- Carries the angle sensor's magnet on the lower end of a servo's output shaft. Datum: the shaft's lower end face, on its axis.
- Shaft: hardened steel, 4 mm across, with a bore of 2.5 mm reamed 2.8 mm deep.
- Magnet: disc 3 × 2 mm, magnetised across its diameter.
- Sensor chip: its face is 5.7 mm below the datum and wants a 1.0 mm gap to the magnet.
- The shaft is fitted from above with this part already on it, through a bearing of 4 mm bore.
- Turns ±90° at up to 520°/s; carries no load beyond the magnet. Dry, sealed room.
- 1,500 a year.

The magnet's face has to sit 4.7 mm below the shaft, and everything must pass a 4 mm bearing bore. That makes a stem 3.9 mm across and 4.7 mm long. It is turned from brass, which is not magnetic and so doesn't draw the field away from the chip. It also keeps the steel shaft 2.7 mm behind the magnet.

A spigot of 2.47 mm, 2.5 mm long, is bonded into the shaft's bore with 0.03 mm of play for the adhesive, and ends 0.3 mm short of the reamed depth. The magnet's pocket is 3.05 mm across and 2 mm deep, so the magnet ends flush and the wall round it is 0.42 mm. A 0.15 mm chamfer at the lower end leads the holder through the bearing.

The part in CadQuery (millimetres):

```python
"""Magnet holder.

z = 0 is its lower end, 4.7 mm below the shaft's end face, and z runs up toward the shaft.
SHAFT_END and MAGNET_Z are heights above the underside of the servo's case; only their difference counts here.
"""

import cadquery as cq

LEAD_IN = 0.3
SMALL_LEAD_IN = 0.15
BOND = 0.03
SHAFT_END = 9.3
MAGNET_D, MAGNET_T, MAGNET_Z, MAGNET_PLAY = 3, 2, 4.6, 0.05
HOLDER_D = 3.9
SPIGOT_D = 2.5
SPIGOT_L = 2.5


def turned(*profile):
    """A body of revolution about z, from (diameter, z) corners."""
    return (
        cq.Workplane("XZ")
        .polyline([(d / 2, z) for d, z in profile])
        .close()
        .revolve(360, (0, 0), (0, 1))
    )


stem, spigot = SHAFT_END - MAGNET_Z, SPIGOT_D - BOND
holder = turned(
    (0, 0), (HOLDER_D - 2 * SMALL_LEAD_IN, 0), (HOLDER_D, SMALL_LEAD_IN), (HOLDER_D, stem), (spigot, stem),
    (spigot, stem + SPIGOT_L - LEAD_IN), (spigot - LEAD_IN, stem + SPIGOT_L), (0, stem + SPIGOT_L),
).cut(cq.Workplane("XY").circle((MAGNET_D + MAGNET_PLAY) / 2).extrude(MAGNET_T))

result = holder
```
